We need a plate that carries the motor on the end of a slide's bed, 1,000 a year, for dry indoor use. Datum: the bed's end face is x = 0, with the motor toward -x; y = 0 is midway and z = 0 is the bed's underside.

The bed is 80 wide and 20 high. It has M5 threads at y ±10 and ±30, z 10, for 16 mm screws, and 3 mm dowels standing out 4 mm at y ±20, z 16.

The motor's axis is at z 45.5 and its face at x = -10. NEMA 23: 56.4 square, pilot 38.1 x 1.6, flange 4.5 thick, holes on a 47.14 square, M4x14 screws from the motor's side. A NEMA 17 motor must fit too: 42.3 square, M3 threads on a 31 square, its face no nearer than x = -9. A 20 mm coupling hub must pass through.

Torque is 1.1 N m and the motor weighs 0.7 kg. Only the bed may touch the floor. Stay within 90 wide and 85 high.

The motor's face position sets the thickness at 10 mm. That also gives the M4 screws about 9 mm of thread, ample for 1.1 N m. At this volume I mill it from 6061-T6 plate and anodise it.

A 38.2 mm seat centres the larger motor's pilot within 0.05 mm. The smaller motor drops into a 42.5 mm square recess that locates its body. The recess is only 0.5 mm deep, because both motors share this face: the 1.6 mm pilot must still reach its seat below. The recess also puts the small motor's face at x = -9.5, inside its limit. Its M3 screws come from the bed's side, through 3.4 mm holes with sunk heads.

A 22.1 mm bore lets the coupling hub through. The dowel holes are a slip fit, 3.02 mm, so they set the plate's position and the M5 screws only clamp. The lower edge stops 0.3 mm above the bed's underside, and the top, at 76 mm, covers the motor's flange.

The model, in build123d:

```python
"""Motor plate. The motor's face lies on x = 0."""

import math
from build123d import *

WIDTH = 80
AXIS_Z = 45.5
CORNER_R = 1
EDGE_BREAK = 0.5
LEAD_IN = 0.3
DRILL_ANGLE = 140
CLEARANCE = {3: 3.4, 4: 4.5, 5: 5.5}
BASE_H = 20
CELL = 20
CELL_YS = [k * CELL for k in (-1.5, -0.5, 0.5, 1.5)]
END_SCREW = 5
END_SINK_D, END_SINK = 10, 5.5
DOWEL_D = 3
DOWEL_SLIP = 0.02
DOWEL_OUT = 4  # how far a dowel stands out of the base
DOWEL_SPARE = 1.5  # hole beyond the dowel's end
DOWEL_Z = 16  # in the base's ends
FOOT_RELIEF = 0.3  # the plate ends above the base's underside, so that only the base touches the floor
PLATE_T = 10
MOTOR_PLATE_H = 76
NEMA23_PITCH, NEMA23_PILOT = 47.14, 38.1
PILOT_PLAY, PILOT_DEPTH = 0.1, 2.5  # the seat centres the motor
NEMA17_PITCH, NEMA17_PILOT = 31, 22.1
NEMA17_SIDE, NEMA17_DEPTH, NEMA17_R = 42.5, 0.5, 3.5
NEMA17_SCREW, NEMA17_SINK_D, NEMA17_SINK = 3, 6, 3.5
MOTOR_SCREW = 4
DOWN = (Align.CENTER, Align.CENTER, Align.MAX)
SIDES = (-1, 1)


def square(side, centre=0):
    """Corners (y, z) of a hole square about the height centre."""
    return [(a * side / 2, centre + b * side / 2) for a in SIDES for b in SIDES]


END_HOLES = [(y, BASE_H / 2) for y in CELL_YS]
END_DOWELS = [(side * CELL, DOWEL_Z) for side in SIDES]


def facing(way, x, points):
    """Places at the points (y, z) of a face across the stage that looks along way, 1 or -1."""
    return [Location((x, y, z), (0, way * 90, 0)) for y, z in points]


def point_length(d):
    return d / 2 / math.tan(math.radians(DRILL_ANGLE / 2))


def lead_in(d, size=LEAD_IN):
    Cone(d / 2, d / 2 + size, size, align=DOWN, mode=Mode.SUBTRACT)


def bore(d, depth, chamfer_size=LEAD_IN):
    """A flat-bottomed or through hole with a lead-in."""
    Cylinder(d / 2, depth, align=DOWN, mode=Mode.SUBTRACT)
    if chamfer_size:
        lead_in(d, chamfer_size)


def drilled(d, depth):
    """A blind hole that ends in the drill's point."""
    bore(d, depth)
    with Locations((0, 0, -depth)):
        Cone(0, d / 2, point_length(d), align=DOWN, mode=Mode.SUBTRACT)


def plate_blank(bottom, top, thickness):
    """A plate across the stage, from x = 0 to its thickness."""
    with BuildPart() as blank:
        with BuildSketch(Plane.YZ):
            with Locations((0, bottom)):
                RectangleRounded(WIDTH, top - bottom, CORNER_R, align=(Align.CENTER, Align.MIN))
        extrude(amount=thickness)
        ends = blank.faces().sort_by(Axis.X)
        chamfer(ends[0].edges() + ends[-1].edges(), EDGE_BREAK)
    return blank.part


def end_fixing(way, outer_x):
    """Four counterbored screw holes from outside."""
    with Locations(*facing(way, outer_x, END_HOLES)):
        bore(CLEARANCE[END_SCREW], PLATE_T, 0)
        bore(END_SINK_D, END_SINK)


centre = [(0, AXIS_Z)]
with BuildPart() as plate:
    add(plate_blank(FOOT_RELIEF, MOTOR_PLATE_H, PLATE_T))
    with BuildSketch(Plane.YZ):
        with Locations(*centre):
            RectangleRounded(NEMA17_SIDE, NEMA17_SIDE, NEMA17_R)
    extrude(amount=NEMA17_DEPTH, mode=Mode.SUBTRACT)
    with Locations(*facing(-1, NEMA17_DEPTH, centre)):
        bore(NEMA23_PILOT + PILOT_PLAY, PILOT_DEPTH - NEMA17_DEPTH)
    with Locations(*facing(1, PLATE_T, centre)):
        bore(NEMA17_PILOT, PLATE_T)
    with Locations(*facing(-1, 0, square(NEMA23_PITCH, AXIS_Z))):
        bore(MOTOR_SCREW, PLATE_T)
    with Locations(*facing(1, PLATE_T, square(NEMA17_PITCH, AXIS_Z))):
        bore(CLEARANCE[NEMA17_SCREW], PLATE_T, 0)
        bore(NEMA17_SINK_D, NEMA17_SINK)
    end_fixing(-1, 0)
    with Locations(*facing(1, PLATE_T, END_DOWELS)):
        drilled(DOWEL_D + DOWEL_SLIP, DOWEL_OUT + DOWEL_SPARE)

result = plate.part
```
